Heat from a processor, 95 W, has to pass up through this piece into four flat copper heat pipes that are soldered to it. The processor's lid is 35 x 32 mm, centred below, with a thin layer of thermal compound between. The pipes lie side by side at 9 mm pitch, each with a flat 4.7 mm wide, and their undersides are 7.95 mm above the piece's lower face. A 5 mm thick frame presses down on it at a height of 2.8 mm with up to 265 N; the frame's window is 33.4 mm square at the top, with 3.2 mm corners, and flares to 34.5 mm below. Two 2.5 mm pins hang from the frame, 20.3 mm in front of and behind the centre, to be staked over without touching the lid. The yearly need is 100,000.

Copper suits both the heat and the solder. Over the full height, with only the neck's section counted, the drop is 95 x 0.00795 / (390 x 0.033²) = 1.8 K.

The shape is a round flange with a square neck, which cold heading forms from rod with little waste; at 100,000 a year that beats milling copper from the solid. The neck is 33 mm square with 3 mm corners. It clears the window by 0.2 mm a side and covers the pipes' flats, which span 31.7 mm.

The flange is 2.8 mm thick, to meet the frame, and 48 mm across, because the lid's diagonal is 47.4 mm. What lies outside the neck is the seat for the frame.

The two pin holes are countersunk to 4.1 mm from below, so the staked heads can stay beneath the surface. Their rims start 18.2 mm from the centre, and the lid ends at 16. The contact face is milled and the holes are drilled in the same set-up.

The model, in FreeCAD:

```python
"""Contact block."""

import FreeCAD as App
import Part
from FreeCAD import Vector

FRAME_T = 5
BLOCK_D, BLOCK_FLANGE, BLOCK_EDGE = 48, 2.8, 0.3  # covers the lid, and is thick enough to meet the frame
NECK = 33
NECK_R = 3
SOLDER_GAP = 0.15  # the neck stands so proud of the frame, which keeps the pipes clear of it
NECK_H = FRAME_T + SOLDER_GAP
BLOCK_H = NECK_H + BLOCK_FLANGE
RIVET_Y = 20.3
RIVET_D = 2.5
RIVET_HEAD = 4.1
RIVETS = [(0, -RIVET_Y), (0, RIVET_Y)]

neck = Part.makeBox(NECK, NECK, BLOCK_H, Vector(-NECK / 2, -NECK / 2, 0))
neck = neck.makeFillet(NECK_R, [e for e in neck.Edges if e.BoundBox.ZLength > BLOCK_H / 2])

block = Part.makeCylinder(BLOCK_D / 2, BLOCK_FLANGE)
block = block.makeChamfer(BLOCK_EDGE, [e for e in block.Edges if e.CenterOfMass.z < BLOCK_FLANGE / 4])
for x, y in RIVETS:
    block = block.cut(Part.makeCylinder(RIVET_D / 2, BLOCK_FLANGE, Vector(x, y, 0)))
    block = block.cut(Part.makeCone(RIVET_HEAD / 2, 0, RIVET_HEAD / 2, Vector(x, y, 0)))
block = block.fuse(neck).removeSplitter()

result = block
Part.show(result)
```
